- Datum: outer face of the upper side plate of a bolt cutter's head, measuring downward.
- Upper plate from 0 to 6 mm, lower plate 6 mm thick, both hardened, with 10 mm bores.
- Between them an 8 mm thick jaw with a 10 mm bore rocks about 10° on this part. It needs 0.15 mm of side play, however firmly the plates are held.
- Under the lower plate: a hardened M8 washer, 16 mm across and 1.6 mm thick with an 8.4 mm bore, then a thin M8 nut, 4 mm high.
- Job: pivot for the jaw, and the tie that holds the plates at their spacing.
- Load: the jaw pulls sideways with 34 kN, half going to each plate.
- It must not turn in the upper plate, and the lower plate must come off with a spanner so that jaws can be changed.
- Damp, gritty, oiled now and then.
- Two per tool, 40,000 a year.

Bending sets the diameter. Half the load, 17 kN, acts on an arm of about 5.1 mm, which gives some 900 N/mm² in a 9.95 mm shank. An 8 mm shank would see 1,700. I use 42CrMo4 hardened to class 12.9.

The side play must not depend on the tightening, so the shank ends in a shoulder 20.15 mm down: two 6 mm plates, the 8 mm jaw and 0.15 mm. The thin nut on the M8 end pulls the washer against that shoulder. The washer spans the plate's bore and the thread's run-out, and with the nut it takes up 5.6 mm of the 6.85 mm end. The play still varies with the plates' thickness.

The first 6 mm is a ribbed neck of 10.1 mm, pressed through the whole upper plate. It stops the bolt turning, so the low 11.5 mm round head needs no drive. The blank is cold headed and the thread rolled; the journal and shoulder are ground after hardening, and the bolt is phosphated.

CAD program (CadQuery, mm):

```python
"""Strap bolt."""

import cadquery as cq

JAW_T = 8
STRAP_T = 6
SIDE_PLAY = 0.15  # of the jaws between the straps
STRAP_Z = (JAW_T + SIDE_PLAY) / 2
STRAP_D = 10
STRAP_PLAY = 0.05
STRAP_HEAD = (11.5, 2.4, 1.5)
STRAP_SHANK = 2 * (STRAP_Z + STRAP_T)
STUD_D = 8
STRAP_BOLT_L = 27
NECK_D = 10.1  # over the ribs of the neck, which is drawn plain; pressed through the upper strap
POINT = 0.6
LEAD = 0.2


def pan(d, height, radius):
    return cq.Workplane("XY").circle(d / 2).extrude(height).edges(">Z").fillet(radius)


result = (
    pan(*STRAP_HEAD)
    .faces("<Z").workplane()
    .circle(NECK_D / 2).extrude(STRAP_T)
    .faces("<Z").workplane()
    .circle((STRAP_D - STRAP_PLAY) / 2).extrude(STRAP_SHANK - STRAP_T)
    .edges("<Z").chamfer(LEAD)
    .faces("<Z").workplane()
    .circle(STUD_D / 2).extrude(STRAP_BOLT_L - STRAP_SHANK)
    .edges("<Z").chamfer(POINT)
)
```
